Three power amplifiers in TO-220 cases, each giving off about 4 W, and one thermal switch need cooling in a fan's air stream of up to 40 °C. The metal should stay below 60 °C. From the sink's mid-length, the devices' M3 screws are at -34, -6, 22 and 48 mm along the air flow, all 30 mm above the floor. The sink is held from below by two M3 screws at ±45 mm, 18 mm behind the device face. There is 42 mm free behind that face, 119 mm along the air between the floor's raised cable bridges, and 81 mm under the lid. A product uses two, so the yearly need is 600.

Air flows one way along the part, so a constant section with fins in that direction works, and an extrusion gives it directly. The material is 6063-T6, sawn to 116 mm, drilled, tapped and black anodised.

A 6 mm spine has the flat device face on one side and six fins on the other, 27 mm long at 10 mm pitch. They taper from 3.4 to 2.2 mm, which helps the die, and leave open gaps of 6.6 mm or more. Their sides give 6 x 2 x 27 x 116 = 37,600 mm². With 12 W and about 25 W/m²K the rise is some 13 K, so the sink should run near 53 °C; this is to be tested.

The device holes come out midway between two fins, so they are tapped right through. A 6 mm foot along the bottom takes the two floor screws.

The model, in FreeCAD:

```python
"""Heat sink."""

import FreeCAD as App
import Part
from FreeCAD import Vector

SINK_LENGTH = 116
SINK_WIDTH = 33
SINK_SPINE = 6
SINK_FOOT = 6
FIN_PITCH, FIN_COUNT, FIN_FIRST, FIN_ROOT, FIN_TIP, SINK_CORNER = 10, 6, 15, 3.4, 2.2, 0.8
SINK_SCREWS = [(-45, 18), (45, 18)]
AMP_X = (-34, -6, 22)
THERMAL_X = 48
DEVICE_Z = 30
DEVICE_X = (*AMP_X, THERMAL_X)

FINS = [(y, FIN_FIRST + i * FIN_PITCH + z / 2) for i in range(FIN_COUNT) for y, z in
        ((SINK_SPINE, -FIN_ROOT), (SINK_WIDTH, -FIN_TIP), (SINK_WIDTH, FIN_TIP), (SINK_SPINE, FIN_ROOT))]
SINK_SECTION = [(0, 0), (SINK_WIDTH, 0), (SINK_WIDTH, SINK_FOOT), (SINK_SPINE, SINK_FOOT), *FINS[:-1], (0, FINS[-1][1])]

points = [Vector(-SINK_LENGTH / 2, y, z) for y, z in SINK_SECTION]
section = Part.Face(Part.makePolygon(points + points[:1]))
sink = section.extrude(Vector(SINK_LENGTH, 0, 0))
corners = [e for e in sink.Edges if abs(e.BoundBox.XLength - SINK_LENGTH) < 0.01]
sink = sink.makeFillet(SINK_CORNER, corners)

holes = [Part.makeCylinder(1.5, SINK_SPINE, Vector(x, 0, DEVICE_Z), Vector(0, 1, 0)) for x in DEVICE_X]
holes += [Part.makeCylinder(1.5, SINK_FOOT, Vector(x, y, 0)) for x, y in SINK_SCREWS]
sink = sink.cut(holes)

result = sink
Part.show(result)
```
